- Job: closes the back of a tower and carries the rinsing pump, valve and sockets.
- Datum: x = 0 on the tower's back edge, y from its centre, z = 0 at 0.5 mm above the panel below; the top plate starts at z = 285.5.
- Tower walls: inner faces at y = ±41. M3 screws come through them at x = -9.5, z = 28.5 and 176.5.
- Pump: head 30 x 42 mm at (y -18, z 236.5), flange inside, with a foam gasket 3 mm wide round the head that it presses on the panel, four M3 screws at ±9.5 and ±26 from its centre.
- Valve: 12 mm stem at (-18, 95.5).
- Swing head socket: 12 mm body at (-20, 15.5), M3 screws 11 mm above and below.
- Two 9 mm sockets with one flat at y = 18, z = 87.5 and 114.5; they must not turn when plugged.
- Cable guide: M3 screws at y = 19, z = 200.5 and 260.5.
- About 0.3 kg of fittings, vibration, splashes. 400 a year.

A shallow channel fits between the tower's walls: 81.4 mm wide, 0.3 mm clear on each side, with 16 mm flanges pointing inward. Clinch nuts in the flanges take screws from the sides, so the back face has no fixing screws of its own, and the panel goes on with everything mounted on it.

It is 2 mm 5052 aluminium, because the pump shakes and the sockets are pushed and pulled. All openings are cut by laser in the flat, in one go, so their positions need no jig.

The pump's opening is 30.8 x 42.8 mm, 0.4 mm clear all round. The pump's gasket laps 2.6 mm onto the panel behind this gap and keeps splashes out of the tower. The two small sockets get round holes with one flat, 0.15 mm clear, which stop them from turning. Two clinch nuts hold the cable guide.

At 285 mm high it leaves 0.5 mm below the top plate for the powder coat and for fitting.

The part in CadQuery (millimetres):

```python
"""Upper back panel."""

import math

import cadquery as cq


def pair(y, z):
    return [(-y, z), (y, z)]


def moved(points, y=0.0, z=0.0):
    return [(p[0] + y, p[1] + z) for p in points]


CLEAR = {3: 3.4, 4: 4.5, 5: 5.5, 6: 6.6}
CLINCH = {3: 4.2, 4: 5.4}
DECK_Z = 83
SOCKET_HOLE = 12.5
SOCKET_SCREWS = 11
PLINTH_H = 14
TOWER_TOP = 470
TOWER_Z = DECK_Z + PLINTH_H
TOWER_BACK = 57
TOWER_HALF = 45
TOWER_WALL = 4
BACK_T, BACK_SEAM, BACK_GAP, BACK_FLANGE, BACK_SCREW_X, BACK_SCREW_Z = 2, 87, 0.5, 16, 47.5, (10, 66, 116, 264)
BACK_HALF = TOWER_HALF - TOWER_WALL - 0.3
PUMP_Y = -18
PUMP_Z = 421
PUMP_HEAD = (19.5, 30, 42)
PUMP_SCREW_AT = pair(9.5, -26) + pair(9.5, 26)
VALVE_Z = 280
JACK_Y = 18
JACK_Z = (272, 299)
JACK_D = 9
SWING_SOCKET = (-20, 200)
JACK_FLAT = 4
JACK_PLAY = 0.15
GUIDE_Y = 4
GUIDE_Z = 373
GUIDE_SCREW_AT = [(15, 12), (15, 72)]
SWING_SCREW_AT = [(SWING_SOCKET[0], SWING_SOCKET[1] + s * SOCKET_SCREWS) for s in (-1, 1)]
UPPER_BACK_Z = TOWER_Z + BACK_SEAM + BACK_GAP


def back_panel(z0, z1):
    """A folded panel between the tower's walls; its origin is on its outer face, at its lower edge."""
    inside = (
        cq.Workplane("XY")
        .box(BACK_FLANGE - BACK_T, 2 * (BACK_HALF - BACK_T), z1 - z0, centered=(False, True, False))
        .edges("|Z and >X")
        .fillet(BACK_T)
        .translate((-BACK_FLANGE, 0, 0))
    )
    screws = [(BACK_SCREW_X - TOWER_BACK, TOWER_Z + z - z0) for z in BACK_SCREW_Z if z0 < TOWER_Z + z < z1]
    return (
        cq.Workplane("XY")
        .box(BACK_FLANGE, 2 * BACK_HALF, z1 - z0, centered=(False, True, False))
        .edges("|Z and >X")
        .fillet(2 * BACK_T)
        .translate((-BACK_FLANGE, 0, 0))
        .cut(inside)
        .cut(cq.Workplane("XZ").pushPoints(screws).circle(CLINCH[3] / 2).extrude(BACK_HALF + 1, both=True))
    )


def holes(points, d):
    """Holes through the panel's outer face."""
    return cq.Workplane("YZ").pushPoints(points).circle(d / 2).extrude(-BACK_T)


def jack_hole(y, z, more=0):
    """Round with one flat, which keeps a socket from turning in the panel."""
    r, flat = JACK_D / 2 + more, JACK_FLAT + more
    half = math.sqrt(r**2 - flat**2)
    return (
        cq.Workplane("YZ", origin=(0, y, z))
        .moveTo(half, -flat)
        .threePointArc((0, r), (-half, -flat))
        .close()
        .extrude(-BACK_T)
    )


w, h, pump = PUMP_HEAD[1] / 2 + 0.4, PUMP_HEAD[2] / 2 + 0.4, PUMP_Z - UPPER_BACK_Z
pump_window = (
    cq.Workplane("YZ")
    .center(PUMP_Y, pump)
    .rect(2 * w, 2 * h)
    .extrude(-BACK_T)
    .edges("|X")
    .fillet(1)
)

result = (
    back_panel(UPPER_BACK_Z, TOWER_TOP - BACK_GAP)
    .cut(pump_window)
    .cut(holes(moved(PUMP_SCREW_AT, y=PUMP_Y, z=pump) + moved(SWING_SCREW_AT, z=-UPPER_BACK_Z), CLEAR[3]))
    .cut(holes(moved([(PUMP_Y, VALVE_Z), SWING_SOCKET], z=-UPPER_BACK_Z), SOCKET_HOLE))
)
for z in JACK_Z:
    result = result.cut(jack_hole(JACK_Y, z - UPPER_BACK_Z, JACK_PLAY))
result = result.cut(holes(moved(GUIDE_SCREW_AT, y=GUIDE_Y, z=GUIDE_Z - UPPER_BACK_Z), CLINCH[3]))
```
